A generator's output box, estimated at 180 kg with its switchgear, sits on top of the alternator's round frame, which is 656 mm in outside diameter, and two like supports share the load. The box's floor lies level, 360 mm above the frame's axis, and is held to each support by M10 bolts 230 mm to either side of the axis; two steel angles, 100 mm deep, are welded across the supports' ends at 270 mm from the axis and carry the box's edges. Along the shaft, a cable duct stands 31 mm from the bolts of one support, and the box's wall 38 mm from those of the other; the engine shakes everything at 30 Hz, and 600 supports are needed a year.

A round frame and a flat floor need something between them that fits both. I cut a 6 mm mild steel blank by laser, with an arc of 328 mm radius in its lower edge, and fold it into an angle. The upright leg is welded to the frame along the arc, and the flange carries the floor.

The leg is 170 mm deep at its ends, 540 mm apart. There it reaches down the frame's flanks and backs the full 100 mm of the edge angles. At the crown 32 mm of height remains, which still leaves room for the bend's 14 mm outside radius.

The flange is 55 mm wide: 20 mm from the bolts to its free edge, and 35 mm to the leg's outer face. This clears the duct by 11 mm and the box's wall by 3 mm, so one part serves both places. The M10 threads are tapped into the flange, because nuts under it would be hard to reach.

The part in CadQuery (millimetres):

```python
"""Box saddle."""

import cadquery as cq

SKID_T, SKID_R = 6, 8
FRAME_D = 656
SADDLE_HALF = 270
SADDLE_TOP = 360
SADDLE_H = 170
SADDLE_LIP = 55
SADDLE_BOLTS = (-230, 230)

face_x = SADDLE_LIP - 20
inner_x, inner_z = face_x - SKID_T, SADDLE_TOP - SKID_T

# Folded sheet
saddle = (
    cq.Workplane("XZ")
    .polyline([
        (face_x, SADDLE_TOP - SADDLE_H),
        (face_x, SADDLE_TOP),
        (-20, SADDLE_TOP),
        (-20, inner_z),
        (inner_x, inner_z),
        (inner_x, SADDLE_TOP - SADDLE_H),
    ])
    .close()
    .extrude(SADDLE_HALF, both=True)
)
saddle = saddle.edges(cq.selectors.NearestToPointSelector((inner_x, 0, inner_z))).fillet(SKID_R)
saddle = saddle.edges(cq.selectors.NearestToPointSelector((face_x, 0, SADDLE_TOP))).fillet(SKID_R + SKID_T)

# Frame opening
saddle = saddle.cut(cq.Workplane("YZ").circle(FRAME_D / 2).extrude(SADDLE_LIP))

bolt_holes = (
    cq.Workplane("XY", origin=(0, 0, inner_z))
    .pushPoints([(0, y) for y in SADDLE_BOLTS])
    .circle(10 / 2)  # M10
    .extrude(SKID_T)
)

result = saddle.cut(bolt_holes)
```
